This piece closes the fins of a processor cooler and carries its blower. Datum: centre of the copper base's top face, x along the fins.

- Fins, 10.1 mm high: a middle block 120 mm long and 31.4 wide, and blocks 95 mm long either side, out to y = ±39.7. A valley in the top of every fin, centred on x = 0, makes room under the wheel: 5 mm deep, 52 mm long at the top and 28 at its floor.
- Blower: sits 11.6 mm up. Its wheel turns about (0, -2.5), with blades from radius 23.5 to 30.6, and sucks from the fins. Its 34 mm hub dips 1.5 mm below that level.
- Blower standoffs, self-clinching, for 4.2 mm holes with 5.2 mm, 90° countersinks from below: (-37.3, -23.3), (-25, 31.8), (30.5, 34.3), (24.3, -31.5).
- Mounting screws, body 5.1 mm: (53, ±25) and (-53, ±23). Their springs, 8 mm outside, press on your piece with 79 N each.

Fix it to the base, within its 120 x 82 mm. Fin ends stay open. 20,000 a year.

One pressing in 1.2 mm DC01 steel does all of this, from a progressive die, then nickel plated for solder and corrosion. The deck is 95 mm long and its skirts are 79.6 mm apart inside, so they locate the fins with 0.1 mm to spare each side. Its underside is 10.4 mm up, 0.3 mm clear of the fins.

At each end a hood, 32.6 mm wide inside, covers the longer middle block and turns out into two feet. The feet are soldered to the base, and the spring load goes straight through them. Their slots are 5.6 mm wide, which passes the screw body yet leaves the spring a land on both sides. Their length takes screws at both 23 and 25 mm, so all feet share one shape.

A flat neck joins hood and deck, and a 1.5 mm relief beside it lets each bend freely. The inlet is 52 mm, just outside the blades' inner ends.

CAD program (CadQuery, mm):

```python
"""Shroud."""

import cadquery as cq

LENGTH = 120
FIN_H = 10.1
SHROUD_T, BEND_R = 1.2, 0.6
DECK_L, DECK_W, SKIRT_GAP, SKIRT_R = 95, 82, 0.3, 2
DECK_H = FIN_H + 0.3  # the shroud stands on its feet, clear of the fins
HOOD_W, RELIEF = 35, 1.5
FOOT_SPAN, FOOT_R = 74, 1
SLOT_W, SLOT_FROM, SLOT_TO = 5.6, 22.7, 33
RIB_X, RIB, RIB_H = 47, (5, 1.2, 0.5), 0.4
INLET_D = 52
CLINCH_HOLE = 4.2
CLINCH_HEAD = 5.2
MOUNT_X = 53
AXIS = (0, -2.5)
BOSSES = [(-37.3, -23.3), (-25, 31.8), (30.5, 34.3), (24.3, -31.5)]
NECK_W = HOOD_W - 2 * (BEND_R + SHROUD_T)

t, top = SHROUD_T, DECK_H + SHROUD_T
mid = top - t / 2
foot, outer, inner = FOOT_SPAN / 2, HOOD_W / 2, HOOD_W / 2 - t

# hoods with their feet, at both ends
hood = (
    cq.Workplane("YZ")
    .workplane(offset=DECK_L / 2 + RELIEF)
    .polyline([
        (-foot, 0), (-inner, 0), (-inner, DECK_H), (inner, DECK_H), (inner, 0), (foot, 0),
        (foot, t), (outer, t), (outer, top), (-outer, top), (-outer, t), (-foot, t),
    ])
    .close()
    .extrude((LENGTH - DECK_L) / 2 - RELIEF)
)
# inside of the bends, then their outside
hood = (
    hood.edges("|X")
    .filter(lambda e: abs(e.Center().y) < SLOT_FROM and t / 2 < e.Center().z < mid)
    .fillet(BEND_R)
)
hood = (
    hood.edges("|X")
    .filter(lambda e: abs(e.Center().y) < SLOT_FROM and not t / 2 < e.Center().z < mid)
    .fillet(BEND_R + t)
)
hood = hood.edges("|Z").filter(lambda e: abs(e.Center().y) > SLOT_TO).fillet(FOOT_R)
slots = (
    cq.Workplane("XY")
    .pushPoints([(MOUNT_X, side * (SLOT_FROM + SLOT_TO) / 2) for side in (-1, 1)])
    .slot2D(SLOT_TO - SLOT_FROM + SLOT_W, SLOT_W, 90)
    .extrude(t)
)
hood = hood.cut(slots)

# deck with its skirts
inside = (
    cq.Workplane("XY", origin=(0, 0, SKIRT_GAP))
    .box(DECK_L, DECK_W - 2 * t, DECK_H - SKIRT_GAP, centered=(True, True, False))
    .edges("|X and >Z")
    .fillet(BEND_R)
)
deck = (
    cq.Workplane("XY", origin=(0, 0, SKIRT_GAP))
    .box(DECK_L, DECK_W, top - SKIRT_GAP, centered=(True, True, False))
    .edges("|X and >Z")
    .fillet(BEND_R + t)
    .cut(inside)
    .edges("|Y and <Z")
    .fillet(SKIRT_R)
)
neck = (
    cq.Workplane("XY", origin=(0, 0, DECK_H))
    .rect(LENGTH, NECK_W)
    .extrude(t)
    .rarray(DECK_L + RELIEF, NECK_W, 2, 2)
    .circle(RELIEF / 2)
    .cutThruAll()
)
part = deck.union(neck).union(hood).union(hood.mirror("YZ"))

# rib before the outlet
rib_outline = (
    cq.Sketch()
    .rect(RIB[0] + 2 * RIB_H, RIB[1] + 2 * RIB_H)
    .vertices()
    .fillet(RIB[2] + RIB_H)
)
rib = (
    cq.Workplane("XY", origin=(RIB_X, 0, top))
    .placeSketch(rib_outline)
    .extrude(RIB_H, taper=45)
)
part = part.union(rib).cut(rib.translate((0, 0, -t)))

# inlet, and holes for the standoffs
inlet = cq.Workplane("XY", origin=(*AXIS, top)).circle(INLET_D / 2).extrude(-t)
underside = cq.Plane(origin=(0, 0, DECK_H), xDir=(1, 0, 0), normal=(0, 0, -1))
part = (
    part.cut(inlet)
    .copyWorkplane(cq.Workplane(underside))
    .pushPoints([(x, -y) for x, y in BOSSES])
    .cskHole(CLINCH_HOLE, CLINCH_HEAD, 90, depth=t)
)

result = part
```
